- Adds at least 0.7 × 10⁻⁴ kg m² to a servo motor's shaft, so that the robot's control gains suit it.
- Sits in front of the motor, in the robot's oil-side recess: 66 mm across, reaching 12 mm ahead of the mounting face.
- The shaft's seat is 19.035 mm, ground to h6, from 10 to 3.4 mm ahead of that face. The shaft in front of it is 18.9 mm at most.
- Behind it, the motor's seal boss is 36 mm across and stands 2.8 mm proud of the face.
- Speed up to 5,000 rpm. At full acceleration about 3.5 N m passes through its seat.
- Must come off again for seal changes, when the shaft can be pressed rearward. 6,000 a year.

Inertia grows with the fourth power of diameter, so the disc takes the recess nearly to its wall: 59 mm across and 9.5 mm thick. In C45 steel that gives 0.83 × 10⁻⁴ kg m².

A recess 38 mm across and 2.9 mm deep in the back clears the seal boss by 1 mm round its rim and 0.6 mm in front. The disc's own rim can then run 0.5 mm from the motor's face, and the hub still grips along 6.3 mm.

Everything is round, so it is turned from bar; rim, recess and bore come from one chucking and run true. The 19 mm bore is ground to H6 for a press fit. At its loosest, 0.009 mm, the fit holds about 11 N m, three times the need, without a key to unbalance it.

No puller holes are needed: pressing the shaft rearward brings the rim flat against the motor's face, which pushes the disc off.

The part in CadQuery (millimetres):

```python
"""Inertia disc. Z = 0 is its front face, 10 mm ahead of the motor's mounting face; Z points rearward, to the motor."""

import cadquery as cq

LEAD_IN = 0.3
DISC_D = 59
DISC_T = 9.5
DISC_BORE = 19
DISC_EDGE = 0.2
DISC_HUB_L, DISC_RECESS_D = 6.6, 38

disc = (
    cq.Workplane("XY")
    .circle(DISC_D / 2)
    .extrude(DISC_T)
    .edges("%CIRCLE")
    .chamfer(DISC_EDGE)
    .faces(">Z")
    .workplane()
    .cboreHole(DISC_BORE, DISC_RECESS_D, DISC_T - DISC_HUB_L)
)
disc = disc.edges("%CIRCLE").edges(cq.selectors.RadiusNthSelector(0)).edges(">Z").chamfer(LEAD_IN)

result = disc
```
